The bridge of our dispensing gantry needs an upright at its left end, between the beam and the foot plate that rides on the slide. Stiffness matters most: the bridge must stay square to hundredths of a millimetre.

Datum: the beam's front face (y, rearward) and the foot plate's top (z). The beam's end is 40 deep and reaches from z 56.6 to 94.7, with M5 threads at y 7 and 33, z 64.7 and 86.7. In a line 7.5 outside the beam's end, the foot plate has M4 clearance holes at y -23, -6 and 10 and reamed 3.02 holes at y -32 and 2. It ends at y 19.

A motor cover hangs over the upright ahead of the beam's face, its underside at z 55.6. A side pane stands 17.6 outside the beam's end and can bow in by 1.7. When the head stalls, 103 N pushes up, 125 ahead of the beam's face. 40 a year, dry room.

Stress isn't the problem. The stall bends the 40 x 15 column with 103 x 145 = 14.9 N m, and over 4,000 mm³ that is under 4 MPa. What counts is how far it gives, so I mill it from S235 plate, which is three times as stiff as aluminium at the same thickness. At 15 mm it stays 2.6 off the pane, more than the pane can bow. Zinc plating keeps rust away.

The sole is longer than the column, 56 mm, and runs forward under the load. Its front part slopes down from about z 54 at the beam's face, so the motor cover passes 1.6 above it. At the rear the sole ends with the foot plate and slopes out to the full depth of the beam.

Four countersunk M5 screws hold the beam and leave the outer face flush. Three M4 threads and two pressed 3 mm pins in the sole fix its place on the foot.

CAD program (OpenSCAD, mm):

```openscad
/*
Left riser, drawn lying on its outer face.

x runs to the rear from the beam's front face (the brief's y), y up from the foot plate's top (the brief's z), and z from the outer face toward the beam.
So holes along UP run toward the beam, and holes along REAR run up from the sole.
*/

$fn = 96;

PLATE = 6.35;
DATUM = 130;
TABLE_TOP = 44;
BEAM_Z = 256;
BEAM_H = 38.1;
BEAM_D = 40;
BEAM_PORT = 7;
BEAM_PORT_Z = 11;
RISER_T = 15;
RISER_SOLE = [-37, 19];
RISER_TOE = 32;
RISER_KNEE = 50;
RISER_SCREWS = [-23, -6, 10];
RISER_DOWELS = [-32, 2];
BEAM_TOP = BEAM_Z + BEAM_H / 2;
RISER_LOW = DATUM + TABLE_TOP + PLATE;
M4_PITCH = 0.7;
M5_CLEARANCE = 5.5;
TIGHT = 0.02;  // holes for pressed dowels are reamed so much under, and those that slip over them so much over
eps = 0.01;

// Holes start at the origin and run along +z.
module countersunk(size, clearance, thick) {
    r = clearance / 2;
    sink = 2.24 * size / 2;
    rotate_extrude()
        polygon([[0, -eps], [sink, -eps], [sink, 0], [r, sink - r],
                 [r, thick + eps], [0, thick + eps]]);
}

module tapped_blind(size, pitch, grip) {
    d = size - pitch;
    thread = grip + 2 * pitch;
    depth = grip + 4.5 * pitch;
    rotate_extrude()
        polygon([[0, -eps], [size / 2, -eps], [size / 2, thread],
                 [d / 2, thread], [d / 2, depth], [0, depth + 0.3 * d]]);
}

module reamed(d, depth) {
    r = d / 2;
    sink = r + 0.3;
    rotate_extrude()
        polygon([[0, -eps], [sink, -eps], [sink, 0], [r, sink - r],
                 [r, depth], [0, depth + 0.3 * d]]);
}

// The arc of radius r that rounds corner p between its neighbours a and b.
function rounded(a, p, b, r) =
    let (u = (p - a) / norm(p - a),
         v = (b - p) / norm(b - p),
         turn = atan2(u.x * v.y - u.y * v.x, u * v),
         side = sign(turn),
         centre = p - u * r * tan(abs(turn) / 2) + side * r * [-u.y, u.x],
         start = atan2(u.y, u.x) - 90 * side,
         n = ceil($fn * abs(turn) / 360))
    [for (i = [0:n]) centre + r * [cos(start + turn * i / n), sin(start + turn * i / n)]];

// A polygon of points [x, y, corner radius], where radius 0 is a sharp corner.
module outline(points) {
    n = len(points);
    xy = [for (p = points) [p.x, p.y]];
    polygon([for (i = [0:n - 1])
        each points[i].z > 0
            ? rounded(xy[(i + n - 1) % n], xy[i], xy[(i + 1) % n], points[i].z)
            : [xy[i]]]);
}

module riser_holes() {
    // beam
    for (x = [BEAM_PORT, BEAM_D - BEAM_PORT], z = [-BEAM_PORT_Z, BEAM_PORT_Z])
        translate([x, BEAM_Z - RISER_LOW + z, 0])
            countersunk(5, M5_CLEARANCE, RISER_T);

    // foot
    for (x = RISER_SCREWS)
        translate([x, 0, RISER_T / 2])
            rotate([-90, 0, 0])
                tapped_blind(4, M4_PITCH, 10);

    // dowels
    for (x = RISER_DOWELS)
        translate([x, 0, RISER_T / 2])
            rotate([-90, 0, 0])
                reamed(3 - TIGHT, 4.5);
}

top = BEAM_TOP - RISER_LOW;
toe = RISER_SOLE[0];
heel = RISER_SOLE[1];

difference() {
    linear_extrude(RISER_T)
        outline([
            [toe, 0, 0],
            [heel, 0, 0],
            [BEAM_D, RISER_TOE, 10],
            [BEAM_D, top, 1],
            [0, top, 0],
            [0, RISER_KNEE, 6.5],
            [toe, RISER_TOE, 10]
        ]);
    riser_holes();
}
```
